- Hollow pivot on which a robot's cable duct swings. Each robot has two, one over each joint: 2,400 a year.
- Datum: the duct's underside is z 0.
- Plastic cover below: a web from z −5.5 to −3 with a 43.3 mm hole and four M3 screws from above on a 56 mm circle at 45°.
- Duct bearing: 40 × 52 × 7, from z 3.5 to 10.5; its inner ring is 43.8 mm across at the face. It must not lift off.
- Through the middle: a cable bundle of 19 mm, threaded with plugs up to 25 mm wide.
- A sleeve is pressed in from above, 33.2 × 16 mm and of nylon in one pivot, 33.8 × 10 and of rubber in the other; both start at z −2.
- Load: a few newtons, swinging up to ±150°.
- Nothing above z 16.

With plugs of 25 mm inside and a 40 mm bearing outside, the wall has to be thin and true, so this is turned from 6061 tube.

The bore is 33 mm, a press fit for both sleeves, and narrows to 31 mm below z −2. That step is where the sleeves stop, and the plugs still pass. The wall under the bearing is 3.5 mm.

The foot is a Ø66 flange, 4 mm thick, under the cover's web. The cover's screws go into tapped holes in it and clamp the web between flange and heads, so the plastic needs no threads.

Above the web a 43 mm neck carries the bearing clear of the cover. Its shoulder stays within the inner ring's 43.8 mm and can't rub on the outer one. A groove 38.5 mm across and 1.3 wide, just above the bearing, takes a retaining ring. The top ends at z 14.

CAD program (FreeCAD, mm):

```python
"""Duct pivot."""

import math
import FreeCAD as App
import Part
from FreeCAD import Vector

EDGE = 0.5  # lead-in on turned edges


def circle_of(diameter, count, start=0):
    return [(diameter / 2 * math.cos(a), diameter / 2 * math.sin(a)) for a in (math.radians(start + 360 * k / count) for k in range(count))]


THIN = (40, 52, 7)
PIVOT_SEAT, PIVOT_CIRCLE, PIVOT_NECK, THIN_Z, PIVOT_TOP = -5.5, 56, 43, 3.5, 14
THIN_TOP = THIN_Z + THIN[2]
PIVOT_BORE = 33
BUSH_Z = -2
PIVOT = ([(66, PIVOT_SEAT - 4, PIVOT_SEAT), (PIVOT_NECK, PIVOT_SEAT, THIN_Z), (THIN[0], THIN_Z, PIVOT_TOP)], [(PIVOT_BORE - 2, PIVOT_SEAT - 4, BUSH_Z), (PIVOT_BORE, BUSH_Z, PIVOT_TOP)])
PIVOT_GROOVE = (38.5, 1.3)
PIVOT_SCREWS = circle_of(PIVOT_CIRCLE, 4, 45)


def stepped(outside, bore):
    """Corners of a turned piece's half section, outside and bore, with a lead-in on every proud edge."""
    lines = []
    for steps, way, beyond in ((outside, 1, 0), (bore, -1, 999)):
        sizes, line = [beyond, *(d for d, _, _ in steps), beyond], []
        for k, (d, z0, z1) in enumerate(steps):
            for z, toward, other in ((z0, 1, sizes[k]), (z1, -1, sizes[k + 2])):
                edge = min(EDGE, (z1 - z0) / 4, way * (d - other) / 4)
                line += [(d / 2 - way * edge, z), (d / 2, z + toward * edge)][::toward] if edge > 0.2 else [(d / 2, z)]
        lines.append(line)
    return lines


def revolved(corners):
    points = [Vector(x, 0, z) for x, z in corners]
    section = Part.Face(Part.makePolygon(points + points[:1]))
    return section.revolve(Vector(0, 0, 0), Vector(0, 0, 1), 360)


def turned(steps):
    outside, bore = stepped(*steps)
    return revolved(outside + bore[::-1])


def band(inner, outer, low, high):
    """Ring or groove."""
    return revolved([(inner / 2, low), (outer / 2, low), (outer / 2, high), (inner / 2, high)])


pivot = turned(PIVOT)
pivot = pivot.cut(band(PIVOT_GROOVE[0], 42, THIN_TOP, THIN_TOP + PIVOT_GROOVE[1]))
for x, y in PIVOT_SCREWS:
    pivot = pivot.cut(Part.makeCylinder(1.5, 6, Vector(x, y, PIVOT_SEAT - 5)))

result = pivot
Part.show(result)
```
